- Carries a drone's autopilot (56 × 109, 130 g) and radio (60 × 45.5, 37 g) in the rear fuselage.
- Measured aft from the rear bulkhead's face, on the centre line: autopilot centred at 100, radio at 236. A spigot ring begins at 270.
- The autopilot stands on four foam pads, 12 × 16, centred 21 to either side at 55.5 and 144.5.
- The tray's top lies 10 below the hull's seam. There the lower shell's inside is about 166 wide at the bulkhead and 110 at the ring; the tray is bonded to it.
- A video cable and a signal lead, 3 and 2 thick, pass down at 180, 36 to starboard.
- Load: about 7 N at 4 g; vibration from rotors at 108 Hz.
- Dry, −10 to +50 °C; 60 a year.

Seven newtons ask for almost no strength, so the tray's edges do the work: they are bonded to both flanks of the shell along its whole length. I use 3 mm birch plywood, laser-cut and sealed.

The outline follows the shell's inside through seven points a side, from about 165 mm wide in front to 109 mm behind. It is 269 mm long and stops 1 mm short of the ring.

A 14 mm hole passes the two leads with room to thread them. Under the autopilot a window of 24 by 64 mm takes out weight. It lies between the four pads, so each still has full support.

The part in build123d (millimetres):

```python
"""Avionics tray.

y runs aft, with the rear bulkhead's face at y = 162; +x is to port.
The hull's heights count from its seam, the finished tray's from the middle of its thickness.
"""

import math
from functools import cache
from build123d import *

ADD = Mode.ADD
CUT = Mode.SUBTRACT
NOSE = -494
HULL_ROWS = [  # y, half width, height over the seam, depth under it
    (-460, 33, 38, 33), (-400, 64, 65, 57), (-310, 87, 90, 75), (-190, 98, 103, 88), (-50, 98, 100, 98),
    (110, 90, 87, 102), (270, 76, 73, 90), (440, 57, 56, 65), (640, 36, 37, 38), (870, 24, 22, 24)]
HULL_FULLNESS, HULL_DRAFT = 2.3, 0.035
LINING = 2.2  # from the outside to all that is bonded into the shells
PLY = 4
THIN_PLY = 3
REAR_BULKHEAD = 160
TAIL_RING = 432
AVIONICS_TRAY = -10
TRAY_HOLES = [(-36, 342)]
BOND = 0.1


def prism(face, start, end, mode=ADD, plane=Plane.XY):
    """A sketch, laid on the plane and extruded from start to end along its normal."""
    extrude(plane.offset(start) * face, end - start, dir=plane.z_dir, mode=mode)


def polygon(points, radius=0):
    with BuildSketch() as sketch:
        with BuildLine():
            Polyline(*points, close=True)
        make_face()
        if radius:
            fillet(sketch.vertices(), radius)
    return sketch.sketch


def oblong(x0, x1, y0, y1, radius=0):
    return polygon([(x0, y0), (x1, y0), (x1, y1), (x0, y1)], radius)


@cache
def hull_curve():
    sizes = [Vector(), *(Vector(*row[1:]) for row in HULL_ROWS)]
    return Edge.make_spline(sizes, parameters=[0, *(math.sqrt(row[0] - NOSE) for row in HULL_ROWS)]).geom_adaptor()


def hull_point(y, angle, side):
    """On the upper (1) or lower (-1) half; the angle runs from the port seam to the starboard one."""
    size = hull_curve().Value(math.sqrt(y - NOSE))
    across, up = math.cos(math.radians(angle)), math.sin(math.radians(angle))
    full = (abs(across) ** HULL_FULLNESS + abs(up) ** HULL_FULLNESS) ** (-1 / HULL_FULLNESS)
    z = (size.Y() if side > 0 else size.Z()) * up * full
    return Vector((size.X() - HULL_DRAFT * z) * across * full, y, side * z)


def hull_normal(y, angle, side):
    lengthwise = hull_point(y + 0.01, angle, side) - hull_point(y, angle, side)
    return (lengthwise.cross(hull_point(y, angle + 0.1, side) - hull_point(y, angle - 0.1, side)) * side).normalized()


def hull_arch(y, side, inset=0, past=0):
    """Half a section, inset from the skin; its ends reach past the seam."""
    shift, points = inset * max(0, 1 - (y - NOSE) / 60), []
    for angle in range(0, 181, 10):
        normal = hull_normal(y, angle, side)
        flat = Vector(normal.X, 0, normal.Z)
        points.append(hull_point(y, angle, side) + Vector(0, shift, 0) - flat * ((inset + shift * normal.Y) / flat.length ** 2))
    drop = -side * min(past, abs(points[1].Z) / 4)
    return [Vector(points[0].X, points[0].Y, drop), *points[1:-1], Vector(points[-1].X, points[-1].Y, drop)]


def lining_width(y, z):
    """Half the room's width at a depth under the seam."""
    arch = hull_arch(y, -1, LINING - BOND / 2)
    a, b = next((a, b) for a, b in zip(arch, arch[1:]) if b.Z <= z)
    return a.X + (b.X - a.X) * (z - a.Z) / (b.Z - a.Z)


def flat(sketch, thickness):
    with BuildPart() as part:
        prism(sketch.sketch, -thickness / 2, thickness / 2)
    return part.part


@cache
def make_avionics_tray():
    front, rear = REAR_BULKHEAD + PLY / 2, TAIL_RING - 1
    edge = [(lining_width(y, AVIONICS_TRAY - THIN_PLY), y) for y in (front + (rear - front) * k / 6 for k in range(7))]
    with BuildSketch() as sketch:
        add(polygon(edge + [(-x, y) for x, y in edge[::-1]]))
        with Locations(*TRAY_HOLES):
            Circle(7, mode=CUT)
        add(oblong(-12, 12, 230, 294, 10), mode=CUT)
    return flat(sketch, THIN_PLY)


result = make_avionics_tray()
```
